This is the stretch of a toy octopus's arm that joins the outer arm to the inner one and ends at the next bend, 14.2 mm further out; 480,000 are needed a year. The inner arm is TPE and ends in a hollow spigot 4 mm long, 7.5 × 6.4 mm at its foot and starting 0.2 mm above the hinge line, inside an outline 11.5 mm wide that runs from 1 mm below that line to 10 mm above it; at the bend the outline is 10.8 mm wide and 9.2 mm high above the line. A strap pulls about 4.7 mm above the hinge line at the bend, with 2 N in use, 12 N if the arm is held and some 35 N if a child forces it straight; its 3.2 × 1.4 mm hook must pass through in assembly, and the bend turns up 45° in use and 70° by hand.

The bend must work without a pin, so this stretch is moulded in one with its hinge and the arm beyond. I use a hard TPE, which also lets it weld to the inner arm's spigot.

The socket is 4.2 mm deep and 0.1 mm tighter all round than the spigot. That surplus melts on a hot tool and fills the joint. Beyond it a tunnel about 5 × 3.9 mm passes the hook.

The hinge is a web 0.75 mm thick and 4.4 mm long. At 45° it strains 0.75 × 0.785 / 8.8 = 6.7 %, and at 70° about 10 %. The notch above it reaches 8.2 mm back along the arm, so its edges would meet only at 83°. Nicks in the flanks narrow the hinge to 8.4 mm. The notch widens toward both flanks, because the mould parts sideways. One low sucker, 6 mm across, marks the underside.

CAD program (FreeCAD, mm):

```python
"""Arm link 2. x runs outward from the arm's first bend, so this stretch lies from x = 36.3, the seam, to x = 50.5, the middle of its hinge; z = 0 is the hinge line.
The moulding is cut at x = 50.5 only in this model; in the mould it runs on to the arm's tip."""

import math
import FreeCAD as App
import Part
from FreeCAD import Vector

DRAFT = 1.0
SOFT_PRESS = 0.2
PITCH = [26, 24.5, 22, 20.5, 20, 15.5]
STATION = [sum(PITCH[:n]) for n in range(len(PITCH) + 1)]
WIDTH = [14, 12, 10.8, 9.8, 8.9, 8, 7.2]
HEIGHT = [12, 10.5, 9.2, 8.3, 7.4, 6.7, 6.1]
BELLY = 1  # below the hinge line
NOTCH = [11.8, 9.4, 8.2, 7.1, 5.9, 5.2]  # half its length on the arm's back
WEB_T, WEB_L, WEB_R = [1.2, 0.9, 0.75, 0.7, 0.7, 0.7], 4.4, 1  # living hinges: 5 to 7% of strain in the stroke, 10% at the end of the range
NICK, NICK_ANGLE = 0.78, 28  # width at a hinge, as a share of the arm's, and how it widens again
SUCKER_AT = (0.29, 0.71)
SUCKER_SHARE = 0.54
SUCKER_H = 0.5
SEAM_X, SEAM_W = STATION[1] + 10.3, 0.5  # where the arm's two mouldings meet, in link 2
SEAM_PLUG_L, SEAM_PLUG_WALL = 4, 1.2  # the inner moulding's spigot
OUTER_TUNNEL = [(SEAM_X + SEAM_PLUG_L, 5, 1.4, 5.3), (STATION[-1], 3.4, 2.2, 4.1)]
TUNNEL_CORNER = 0.6
ROOT_W, ROOT_H = 15, 12.7


def slope(angle):
    return math.tan(math.radians(angle))


def outline(points, radii):
    """A closed wire through the points, each corner rounded to its radius."""
    corners = []
    for n, (p, r) in enumerate(zip(points, radii)):
        if not r:
            corners.append((p,))
            continue
        a = (points[n - 1] - p).normalize()
        b = (points[(n + 1) % len(points)] - p).normalize()
        half = a.getAngle(b) / 2
        reach = r / math.tan(half)
        middle = p + (a + b).normalize() * (r / math.sin(half) - r)
        corners.append((p + a * reach, middle, p + b * reach))
    edges = []
    for n, corner in enumerate(corners):
        if len(corner) == 3:
            edges.append(Part.Arc(*corner).toShape())
        edges.append(Part.LineSegment(corner[-1], corners[(n + 1) % len(corners)][0]).toShape())
    return Part.Wire(edges)


def between(x, xs, sizes):
    """The size at x, on straight lines through the sizes at xs."""
    n = max([0] + [n for n in range(len(xs) - 1) if xs[n] <= x])
    return sizes[n] + (sizes[n + 1] - sizes[n]) * (x - xs[n]) / (xs[n + 1] - xs[n])


def arm_section(x, less=0.0):
    """The arm's rounded six-sided section at x."""
    w, h, belly = between(x, STATION, WIDTH) - 2 * less, between(x, STATION, HEIGHT) - less, BELLY - less
    side = [(0.42 * w, 0.2 - belly), (0.515 * w, 0.3 * h), (0.3 * w, 0.97 * h)]
    radii = [0.11 * w, 0.3 * w, 0.2 * w]
    points = [(0, -belly), *side, (0, h), *[(-y, z) for y, z in side[::-1]]]
    return outline([Vector(x, y, z) for y, z in points], [0, *radii, 0, *radii[::-1]])


def arm_skin(x0, x1, less=0.0):
    return Part.makeLoft([arm_section(x, less) for x in (x0, x1)], True, True)


def tunnel_size(rows, x):
    """Width, floor and roof at x."""
    xs, *columns = zip(*rows)
    return [between(x, xs, column) for column in columns]


def tunnel_section(x, w, floor, roof, more=0.0):
    y, z0, z1 = w / 2 + more, floor - more, roof + more
    points = [Vector(x, -y, z0), Vector(x, y, z0), Vector(x, y, z1), Vector(x, -y, z1)]
    return outline(points, [TUNNEL_CORNER + more] * 4)


def outer_tunnel(x0, x1):
    return Part.makeLoft([tunnel_section(x, *tunnel_size(OUTER_TUNNEL, x)) for x in (x0, x1)], True, True)


def seam_plug(length, less=0.0):
    """The spigot at the seam, or set in by the weld's interference, its socket."""
    size = tunnel_size(OUTER_TUNNEL, SEAM_X)
    sections = [tunnel_section(SEAM_X + x, *size, SEAM_PLUG_WALL - less - x * slope(DRAFT) - lead) for x, lead in ((-0.3, 0), (length - 0.4, 0), (length, 0.4))]
    return Part.makeLoft(sections, True, True)


def hollow(x, floor, half, rim):
    """A notch across the arm at x, from a web's face at height floor out to half its length at height rim. It opens toward both flanks for draft."""
    outlines = []
    for y in (-ROOT_W, 0, ROOT_W):
        foot, run, rise = WEB_L / 2 + 0.3 + abs(y) * slope(2 * DRAFT), 1.5 * (half - WEB_L / 2 - 0.3), 1.5 * (rim - floor)
        points = [(-foot, floor), (foot, floor), (foot + run, floor + rise), (-foot - run, floor + rise)]
        outlines.append(outline([Vector(x + u, y, z) for u, z in points], [WEB_R, WEB_R, 0, 0]))
    return Part.makeLoft(outlines, True, True)


def nicks(x, w):
    """The two round-bottomed nicks in the flanks at x."""
    depth = (1 - NICK) * w
    waist = NICK * w / 2 - 0.2
    z = -ROOT_H - 2
    points = [Vector(x, waist, z), Vector(x + depth / slope(NICK_ANGLE), waist + depth, z), Vector(x - depth / slope(NICK_ANGLE), waist + depth, z)]
    nick = Part.Face(outline(points, [1.5, 0, 0])).extrude(Vector(0, 0, 2 * (ROOT_H + 2)))
    return nick.fuse(nick.mirror(Vector(0, 0, 0), Vector(0, 1, 0)))


def hinge_cuts(j):
    """What leaves the web of joint j: the notch in the back, a shallow trough in the belly, and the nicks."""
    return [hollow(STATION[j], WEB_T[j] / 2, NOTCH[j], HEIGHT[j]), hollow(STATION[j], -WEB_T[j] / 2, WEB_L / 2 + 1.2, -BELLY), nicks(STATION[j], WIDTH[j])]


def seam_groove():
    slab = Part.makeBox(SEAM_W, 2 * ROOT_W, ROOT_H + 3, Vector(SEAM_X - SEAM_W / 2, -ROOT_W, -3))
    return slab.cut(arm_skin(SEAM_X - 1, SEAM_X + 1, SEAM_W / 2))


def sucker(x):
    d = SUCKER_SHARE * between(max(x, 0), STATION, WIDTH)
    disc = Part.makeCylinder(d / 2, 2 * SUCKER_H, Vector(x, 0, -BELLY - SUCKER_H))
    rim = min(disc.Edges, key=lambda e: e.CenterOfMass.z)
    return disc.makeFillet(0.9 * SUCKER_H, [rim])


SUCKERS = [x + share * length for x, length in zip(STATION, PITCH) for share in SUCKER_AT]

x1 = STATION[2]

link = arm_skin(SEAM_X, x1)
for tool in hinge_cuts(2):
    link = link.cut(tool)
for x in SUCKERS:
    if SEAM_X < x < x1:
        link = link.fuse(sucker(x))
for tool in (seam_groove(), seam_plug(SEAM_PLUG_L + 0.2, SOFT_PRESS / 2), outer_tunnel(SEAM_X, x1)):
    link = link.cut(tool)

result = link.removeSplitter()
Part.show(result)
```
